The main breaker of a wafer stepper is switched by a rotary handle on the rear of its cabinet, where people pass with tools and hoses. Shield the handle from a chance knock. An operator must still see its position and turn it by hand.

Origin is the handle's axis, seen from behind, on the flat steel hood that carries it.
- Handle: 48 mm across, standing 44 mm out. Its lever reaches 48 mm and turns from pointing right to pointing up.
- Base plate: 104 mm wide, 84 mm high, 8 mm thick, centred on the axis.
- Hood: M4 threads 82 mm left and 66 mm right of the axis, both 16 mm below it.
- A second handle's plate begins 93 mm to the left.

Stay within 80 mm of the hood. Clean room, 120 a year.

The handle has to be covered and yet stay visible and within reach. I make a bridge of clear polycarbonate, 2 mm thick, cut on a router and folded with four bends, which needs no tool of its own at 120 a year. A laser would char and yellow the edges.

Inside, the bridge is 126 mm wide and 64 mm high. That leaves 20 mm over the handle, 7 mm beyond the lever's tip when it points right, and 3 mm beside the base plate at the tightest side. It is 132 mm tall and open at top and bottom, so a hand reaches in from either end. The holes are 56 mm from the lower end and 76 mm from the upper one. With 56 mm at both ends, the tip of the lever, turned up, would stand 8 mm out of the top, where a passing tool or hose can knock it. The further 20 mm put the tip 12 mm inside.

Two feet, 16 mm wide, lie on the hood, each with a 4.5 mm hole for its M4 screw. The holes are 9 mm from the walls, which keeps the screw heads off the bends. The left foot ends 4 mm short of the second handle's plate.

CAD program (OpenSCAD, mm):

```openscad
// Handle guard. The origin is midway between its screws, on the hood:
// 8 mm left of the handle's axis and 16 mm below it. Y points up, z away from the hood.

$fn = 96;

SHEET = 2;
CLEAR_4 = 4.5;

GUARD_WIDTH = 130;
GUARD_HEIGHT = 132;
GUARD_LOW = 56;  // from the screws to the lower end; the upper end covers the raised lever
GUARD_DEPTH = 64;
GUARD_FOOT = 16;
GUARD_SCREWS = [for (side = [-1, 1]) [side * (GUARD_WIDTH + GUARD_FOOT + 2) / 2, 0]];

half = GUARD_WIDTH / 2 - SHEET;
foot = GUARD_WIDTH / 2 + GUARD_FOOT;
eps = 0.01;

function reverse(points) = [for (i = [len(points) - 1 : -1 : 0]) points[i]];

function arc(centre, radius, start, end, steps = $fn / 4) =
    [for (i = [0 : steps]) let (angle = start + (end - start) * i / steps)
        centre + radius * [cos(angle), sin(angle)]];

// The left half of the folded line, at a height within the sheet's thickness.
// The inside radii are one thickness.
function half_line(height) = concat(
    [[-foot, height]],
    arc([-half - 2 * SHEET, 2 * SHEET], 2 * SHEET - height, -90, 0),
    arc([-half + SHEET, GUARD_DEPTH - SHEET], SHEET + height, 180, 90)
);

function line(height) =
    let (left = half_line(height))
    concat(left, [for (point = reverse(left)) [-point.x, point.y]]);

// A strip folded along the line, centred on its width.
module fold(width) {
    rotate([90, 0, 0])
        linear_extrude(width, center = true)
            polygon(concat(line(0), reverse(line(SHEET))));
}

module drill(diameter, start, end, at) {
    for (point = at)
        translate([point.x, point.y, start - eps])
            cylinder(d = diameter, h = end - start + 2 * eps);
}

difference() {
    translate([0, GUARD_HEIGHT / 2 - GUARD_LOW, 0])
        fold(GUARD_HEIGHT);
    drill(CLEAR_4, 0, SHEET, GUARD_SCREWS);
}
```
